- Job: one of four spacers that hold a serving robot's deck above its bottom plate and tie the two together.
- Neighbours: two flat, parallel steel plates, 153 mm apart face to face. The lower is 8 mm thick, the upper 6 mm. Each has a 9 mm hole on the post's axis for an M8 × 20 screw from outside.
- Room: a drive wheel swings to within 14 mm of the post's axis.
- Load: 350 N of pull when the laden robot is lifted by its top and hangs on two posts; 35 N sideways in braking.
- Surroundings: inside a closed base, indoors, with some damp from mopped floors.
- Number: 8,000 a year.

The plates fix the length at 153 mm, and the wheel limits the thickness. A 20 mm round bar leaves 4 mm to the tyre at its closest.

Strength is no issue: 350 N over the 264 mm² left round an M8 thread is 1.3 MPa. The width is there for the end faces. Sideways load tries to tip the post with 35 N × 76.5 mm = 2.7 N·m. Over the 9 mm from axis to face edge, about 300 N of screw tension holds that, far below what an M8 gives.

Free-cutting steel suits a part that is only faced, chamfered, drilled and tapped. Zinc plating handles the damp. Both ends are alike, so it cannot go in upside down. The threads are 17 mm deep, and the screws reach 12 mm in through the lower plate and 14 mm through the upper.

The model, in CadQuery:

```python
"""Post."""

import math
import cadquery as cq

POST_D = 20
POST_L = 153
POST_THREAD = 17


def blind(d, depth, drill, more):
    """A tapped hole down from z = 0: the thread, the tap drill beyond it, and the drill's point."""
    point = drill / 2 / math.tan(math.radians(59))
    return (
        cq.Workplane("XZ")
        .polyline([(0, 0), (0, -depth - more - point), (drill / 2, -depth - more), (drill / 2, -depth), (d / 2, -depth), (d / 2, 0)])
        .close()
        .revolve(360, (0, 0), (0, 1))
    )


hole = blind(8, POST_THREAD, 6.8, 4)

post = (
    cq.Workplane("XY")
    .circle(POST_D / 2)
    .extrude(POST_L)
    .edges("%CIRCLE")
    .chamfer(1)
    .cut(hole.translate((0, 0, POST_L)))
    .cut(hole.mirror("XY"))
)

result = post
```
